The same cone serves both ends of both hubs on our bicycle, 120,000 a year. It screws along the axle to take the play out of the bearing, and a locknut then holds it.

Zero is the cup's inner end, measured outward along the axle. Nine 4.76 mm balls run on an 18 mm circle at 4 mm. The cup's mouth is 22.8 mm wide and its rim ends at 8 mm. The axle is threaded M10 x 1. The locknut, 16 mm across flats, seats against the cone at 12 mm. While it is tightened, the fitter must hold the cone with a thin spanner.

The worst place is the rear hub's chain side, where a hard push on the pedal loads one bearing with about 2 kN. The wheels run through puddles, and nothing else seals the bearing.

With 2 kN on a few small balls, the track must be hard. I choose 16MnCr5, cold-formed with its hexagon, tapped, case-hardened and ground in the track.

The track has a radius of 2.4 mm, just over the ball's, and is open outward and toward the cup, so screwing the cone in closes the play. Its nose starts at 3 mm and keeps 1.6 mm of metal over the axle's thread.

Behind the balls the cone swells to a 22 mm rim, which stands in the cup's 22.8 mm mouth. That 0.4 mm ring of grease is the only seal. The rim ends at 9 mm, 1 mm outside the cup.

From there to the locknut's seat at 12 mm it is a hexagon, 14 mm across flats. Three millimetres is enough for a thin cone spanner, and the hexagon is smaller than the locknut's 16 mm. On the rear hub's chain side the freewheel reaches out to 11 mm and leaves only 1 mm of the hexagon clear. That cone is therefore set and locked before the freewheel is screwed on, and the freewheel must come off before its locknut is turned again.

The part in FreeCAD (millimetres):

```python
"""Hub cone."""

import math
import FreeCAD as App
import Part
from FreeCAD import Vector


def cos(angle):
    return math.cos(math.radians(angle))


TRACK_PLAY = 0.02
HUB_BALL = 4.76
HUB_PITCH_R = 9
HUB_BALL_Z = 4
HUB_CUP_H = 8
CONE_NOSE = 3
CONE_H = 12
CONE_FLATS = 14
AXLE_D = 10

track_r = HUB_BALL / 2 + TRACK_PLAY

# half section with the ball track open toward the outer lower corner
track = Part.Arc(
    Vector(HUB_PITCH_R - track_r, 0, HUB_BALL_Z),
    Vector(HUB_PITCH_R - track_r * cos(45), 0, HUB_BALL_Z + track_r * cos(45)),
    Vector(HUB_PITCH_R, 0, HUB_BALL_Z + track_r),
).toShape()
nose = Part.makePolygon([
    Vector(0, 0, CONE_NOSE),
    Vector(HUB_PITCH_R - track_r, 0, CONE_NOSE),
    Vector(HUB_PITCH_R - track_r, 0, HUB_BALL_Z),
])
rim = Part.makePolygon([
    Vector(HUB_PITCH_R, 0, HUB_BALL_Z + track_r),
    Vector(HUB_PITCH_R + 2, 0, HUB_BALL_Z + track_r),
    Vector(HUB_PITCH_R + 2, 0, HUB_CUP_H + 1),  # its rim closes the cup against dust
    Vector(0, 0, HUB_CUP_H + 1),
    Vector(0, 0, CONE_NOSE),
])
section = Part.Face(Part.Wire(nose.Edges + [track] + rim.Edges))
cone = section.revolve(Vector(0, 0, 0), Vector(0, 0, 1), 360)

corner_r = CONE_FLATS / cos(30) / 2
corners = [
    Vector(corner_r * cos(60 * i), corner_r * cos(60 * i - 90), HUB_CUP_H + 1)
    for i in range(6)
]
flats = Part.Face(Part.makePolygon(corners + [corners[0]])).extrude(
    Vector(0, 0, CONE_H - HUB_CUP_H - 1)
)

bore = Part.makeCylinder(AXLE_D / 2, CONE_H + 1)

result = cone.fuse(flats).removeSplitter().cut(bore)
Part.show(result)
```
